A generator on an engine's crankshaft needs a spinning ring to hold its magnets and close their flux.

Datum: the crankcase's front face, on the shaft axis; distances run forward.

- There are 28 poles, 40 mm long, from 18 to 58 mm. They stand on a 167 mm circle, are 3.5 mm thick and weigh 520 g together. The mean field at their inner faces is about 0.8 T.
- The ring is carried by a drum with a 166.96 mm spigot from 66 to 76 mm, where a shoulder stops it. Six M5 threads face outward at 71 mm, equally spaced.
- Fixed terminals reach forward to 9 mm. The engine's bed lies 92 mm below the axis.
- Speed is 7,000 rpm, peak torque 36 N m, with the jerks of a two-stroke.
- Open to weather.
- 100 a year.

Half a pole is 9 mm wide at the magnets' inner face. At 0.8 T its flux needs 4.5 mm of steel to stay near 1.6 T, so the ring is 167 mm inside and 176 mm outside. That also leaves 4 mm above the engine's bed.

At 7,000 rpm the ring's own mass gives about 31 MPa of hoop stress and the magnets about 20 more. Mild steel yields at 235 MPa.

The ring is 60 mm long, from 16 to 76 mm: past the magnets at both ends, over the spigot, and 7 mm clear of the terminals. It is bonded to the drum, and six 5.5 mm holes take screws that hold it against the jerks. At 36 N m each screw carries only about 70 N.

It is bored, turned and parted from tube, so it runs true. A 0.5 mm chamfer leads it onto the spigot, and it is painted, but not in the bore: a coat there would fill the 0.04 mm of play on the spigot, and the adhesive needs bare steel. The strips of bore still open beside the magnets are painted after bonding.

The part in build123d (millimetres):

```python
"""Generator yoke."""

import math
from build123d import *

CLEAR = {3: 3.4, 4: 4.5, 5: 5.5, 6: 6.6, 8: 9}
EDGE_BREAK = 0.3
GEN_D = 176
GEN_FROM = 16
YOKE_BORE = 167
YOKE_TO = 76
YOKE_SCREW_Z = 71
VANES = 6
LOW = (Align.CENTER, Align.CENTER, Align.MIN)


def aim(at, along):
    """A place whose z points along the given way."""
    return Plane(origin=at, z_dir=along).location


def peg(at, along, d, length, mode=Mode.ADD):
    with Locations(aim(at, along)):
        Cylinder(d / 2, length, align=LOW, mode=mode)


def bore(at, along, d, depth):
    peg(at, along, d, depth, Mode.SUBTRACT)


def turned(points):
    """The solid of a (radius, z) outline."""
    with BuildPart() as piece:
        with BuildSketch(Plane.XZ):
            Polygon(*points, align=None)
        revolve(axis=Axis.Z)
    return piece.part


def spaced(r, count, start=0):
    return [(r * math.cos(math.radians(start + 360 * k / count)), r * math.sin(math.radians(start + 360 * k / count))) for k in range(count)]


def sleeve_outline(inner, outer, low, high, lead=EDGE_BREAK):
    """The wall of a sleeve with its edges broken; lead is the chamfer in its upper mouth."""
    a, b, c = inner / 2, outer / 2, EDGE_BREAK
    return [(a + c, low), (b - c, low), (b, low + c), (b, high - c), (b - c, high), (a + lead, high), (a, high - lead), (a, low + c)]


LEAD = 0.5
YOKE_OUTLINE = sleeve_outline(YOKE_BORE, GEN_D, GEN_FROM, YOKE_TO, LEAD)
YOKE_SCREWS = [(Vector(x, y, YOKE_SCREW_Z), Vector(-x, -y, 0).normalized()) for x, y in spaced(GEN_D / 2, VANES)]

blank = turned(YOKE_OUTLINE)
with BuildPart() as yoke:
    add(blank)
    for at, inward in YOKE_SCREWS:
        bore(at, inward, CLEAR[5], GEN_D - YOKE_BORE)

result = yoke.part
```
